Design the soft strip that touches furniture first when a 3.9 kg floor robot runs into it at 0.3 m/s, and that slides along skirting boards without marking them. It is bonded into a groove round the robot's front bumper. The bumper's face there has a radius of 171 mm about the robot's centre; the groove is 1 mm deep and runs from 25 to 32 mm above the floor. It ends on each side 5 mm ahead of the centre line, with corners of 2.5 mm radius. The robot may not exceed 380 mm across. Yearly need: 200,000.

TPE is soft enough not to mark paint and takes repeated rubbing. The strip is injection moulded to its final curve. A straight extrusion would have to be bent through almost a half circle, would pull at its bond, and would need its rounded ends cut afterwards.

The section fills the groove's 7 mm height and 1 mm depth, which gives the adhesive a long seat. Outside, it stands 1.5 mm proud, at a radius of 172.5 mm, so the robot measures no more than 345 mm across. The crest is nearly flat between 26.4 and 30.8 mm above the floor and slopes back to within 0.5 mm of the bumper above and below it, so an edge that slides up or down past it finds little to catch and peel. The two ends have such a slope too: over the last 10 mm the outside comes down to 0.5 mm proud of the bumper. Cut off square, they would stand out by the full 1.5 mm, and a chair leg or door frame could catch and peel them when the robot turns or backs.

CAD program (build123d, mm):

```python
"""Rubbing strip."""

import math
from build123d import *

DRAFT = 0.6
OVERALL_R = 172.5
BODY_R, LIP_R, SEAM_Z, LIP_Z = 171, 170.3, 22, 74.6
RUB_Z = (25, 32)
RUB_END = -5
RUB_GROOVE = 1
RUB_CORNER = 2.5
END_SLOPE, END_PROUD = 10, 0.5  # the length of the slope at each end, and how far it still stands off the bumper there


def polar(angle, r, about=(0, 0)):
    return (about[0] + r * math.cos(math.radians(angle)), about[1] + r * math.sin(math.radians(angle)))


def rim(angle, r):
    """The point at r, so many degrees from the nose toward the robot's left."""
    return polar(angle - 90, r)


def skin(z):
    """Radius of the side wall at height z."""
    return BODY_R + (LIP_R - BODY_R) * (z - SEAM_Z) / (LIP_Z - SEAM_Z)


def poly(*points, r=0):
    with BuildSketch() as sketch:
        clockwise = sum((b[0] - a[0]) * (b[1] + a[1]) for a, b in zip(points, points[1:] + points[:1])) > 0
        Polygon(*(points[::-1] if clockwise else points), align=None)
        if r:
            fillet(sketch.vertices(), r)
    return sketch.sketch


def rect(x0, x1, y0, y1, r=0):
    return poly((x0, y0), (x1, y0), (x1, y1), (x0, y1), r=r)


def pad(outline, z0, z1, draft=DRAFT, on=Plane.XY, mode=Mode.ADD):
    """Extrudes an outline from z0 to z1; it narrows on the way by the draft."""
    way = on.z_dir * math.copysign(1, z1 - z0)
    prisms = extrude(on.offset(z0) * Sketch(outline.faces()), abs(z1 - z0), way, mode=Mode.PRIVATE).solids()
    if draft:
        base = Plane(on.offset(z0).origin, z_dir=way)
        prisms = [p.draft([f for f in p.faces() if abs(f.normal_at().dot(way)) < 0.5], base, draft) for p in prisms]
    add(Compound(prisms) if mode == Mode.INTERSECT else list(prisms), mode=mode)


def block(outline, z0, z1, on=Plane.XY, mode=Mode.ADD):
    """An extrusion without draft."""
    pad(outline, z0, z1, 0, on, mode)


def turned(profile, at=(0, 0), span=(180, 540), mode=Mode.ADD):
    """Revolves a profile (r, z) about an upright axis, between two angles from the nose."""
    start = Plane((*at, 0), (*rim(span[0], 1), 0), (*rim(span[0] - 90, 1), 0))
    revolve(start * (poly(*profile) if isinstance(profile, list) else profile), Axis((*at, 0), (0, 0, 1)), span[1] - span[0], mode=mode)


ACROSS = Plane.YZ
FRONT_SPAN = (-100, 100)


def rub_band(profile):
    with BuildPart() as part:
        turned(profile, span=FRONT_SPAN)
        block(rect(-200, RUB_END, *RUB_Z, RUB_CORNER), -180, 180, ACROSS, Mode.INTERSECT)
    return part.part


def slope_x(y):
    """How far to the side the slope at an end lies, at y."""
    start = RUB_END - END_SLOPE
    x0 = math.sqrt(OVERALL_R ** 2 - start ** 2)
    x1 = math.sqrt((skin(sum(RUB_Z) / 2) + END_PROUD) ** 2 - RUB_END ** 2)
    return x0 + (x1 - x0) * (y - start) / END_SLOPE


low, high = RUB_Z
ahead, astern = RUB_END - 2 * END_SLOPE, RUB_END + 1  # the cuts run on past both ends of the slope

with BuildPart() as strip:
    add(rub_band([(skin(low) - RUB_GROOVE, low), (skin(low) + 0.4, low), (OVERALL_R, low + 1.4), (OVERALL_R - 0.07, high - 1.2), (skin(high) + 0.5, high), (skin(high) - RUB_GROOVE, high)]))
    for s in (1, -1):  # slope the ends, so that no edge catches them
        block(poly((s * slope_x(ahead), ahead), (s * slope_x(astern), astern), (s * 180, astern), (s * 180, ahead)), low - 1, high + 1, mode=Mode.SUBTRACT)

result = strip.part
```
